The feed lever of a crimping applicator is pulled to the left by an extension spring, and this part holds the spring's fixed end out from the frame. It starts from the middle of the left edge of an iron wall 15 mm thick; from that point the end of the spring's moving hook lies 26 mm forward and, as the lever swings, 2 to 6.5 mm up and 0 to 9.5 mm to the left. The spring is 52 mm long when free, has a rate of 0.67 N/mm and must pull with 10 to 16 N throughout the swing, once a second; 1,000 a year are wanted, for dry benches.

To pull with 10 to 16 N the spring must be stretched by 15 to 24 mm, so its hooks stand 67 to 76 mm apart. That puts the fixed hook about 75 mm left of the frame and well forward of the wall.

One 5 mm bar does this with a single right-angle bend: 75 mm out, then a 39 mm leg with a 2.5 mm eye 31 mm along it. The bend has a centre-line radius of 10 mm, twice the bar.

The M5 end is threaded for 18 mm. Half goes into the frame, and a nut on the rest locks the rod once its leg points forward and 8° down, since a thread alone would stop at any angle. With the leg level, the pull would fall to 9.7 N. The thread's core is the weakest section: 16 × 26 / 6.4 = 65 MPa, low for 42CrMo4. The rod is blackened.

The model, in CadQuery:

```python
"""Spring rod."""

import cadquery as cq

EDGE = 0.5
ROD_D = 5
ROD_REACH = 75
ROD_IN = 9
ROD_R = 10
ROD_LEG = 39
ROD_EYE = 31
ROD_EYE_D = 2.5

path = (
    cq.Workplane("XY")
    .moveTo(ROD_IN, 0)
    .lineTo(-ROD_REACH + ROD_R, 0)
    .tangentArcPoint((-ROD_REACH, -ROD_R), relative=False)
    .lineTo(-ROD_REACH, -ROD_LEG)
)

bar = (
    cq.Workplane("YZ", origin=(ROD_IN, 0, 0))
    .circle(ROD_D / 2)
    .sweep(path)
    .faces(">X or <Y")
    .edges()
    .chamfer(EDGE)
)

eye = (
    cq.Workplane("XY")
    .center(-ROD_REACH, -ROD_EYE)
    .circle(ROD_EYE_D / 2)
    .extrude(ROD_D, both=True)
)

result = bar.cut(eye)
```
